- One of a pair that holds the boom of a screed head under the nose of its power unit.
- Datum: the axis of the 20 mm boom pin, 289 mm above the floor. The pair's inner faces are 274 mm apart, and the boom swings between them.
- A beam's underside lies 159 mm above the pin, from 55 mm ahead of it to 25 mm behind.
- A 40 mm square cross tube lies behind. Its front face is 120 mm behind the pin, from 119 to 159 mm above it, with 4 mm corner radii.
- Load on each: 1,350 N rearward and 315 N down.
- Nothing may come lower than 150 mm above the floor.
- Wet concrete and grit; 120 a year.

The pull is rearward, so the lug should do more than hang from the beam. I run its plate back until its rear edge meets the cross tube, which takes the push directly. That edge starts 4 mm above the tube's lower face, clear of the corner radius.

It is laser-cut from 6 mm S235 and welded to both neighbours. Pressure in the pin hole is 1,350 / (20 × 6) = 11 MPa, and at least 27 mm of metal surrounds the hole, which leaves room for wear. The rounded foot ends 42 mm below the pin, or 247 mm above the floor.

The hole is cut small and opened through both lugs after welding, because weld shrinkage would otherwise put the long pin out of line.

The model, in FreeCAD:

```python
"""Boom lug. Hangs from the nose beam and bears on the cross tube behind it; its origin is the boom pin."""

import FreeCAD as App
import Part
from FreeCAD import Vector

TYRE_D = 660
AXLE_Z = TYRE_D / 2
HOUSING_H = 156
HOUSING_TOP = AXLE_Z + HOUSING_H / 2
TUBE = 40
TUBE_R = 4
HALF = TUBE / 2
MAIN_Z = HOUSING_TOP + HALF
LOW_CROSS_Y = -80
DECK_Z = MAIN_Z + HALF
LUG_T = 6
LUG_R = 36
BOOM_PIN_D = 20
BOOM_PIN = (-220, 289)

top, back = DECK_Z - BOOM_PIN[1], LOW_CROSS_Y - HALF - BOOM_PIN[0]
bottom = -LUG_R - 6
points = [
    Vector(-LUG_R, bottom, 0),
    Vector(LUG_R - 12, bottom, 0),
    Vector(back, top - TUBE + TUBE_R, 0),
    Vector(back, top, 0),
    Vector(-LUG_R - 10, top, 0),
]
part = Part.Face(Part.makePolygon(points + points[:1])).extrude(Vector(0, 0, LUG_T))

# Round the two upright edges at the bottom
corners = [
    e for e in part.Edges
    if abs(e.CenterOfMass.y - bottom) < 0.01 and abs(e.CenterOfMass.z - LUG_T / 2) < 0.01
]
part = part.makeFillet(LUG_R - 6, corners)

# Boom pin hole
part = part.cut(Part.makeCylinder(BOOM_PIN_D / 2, LUG_T + 2, Vector(0, 0, -1)))

result = part
Part.show(result)
```
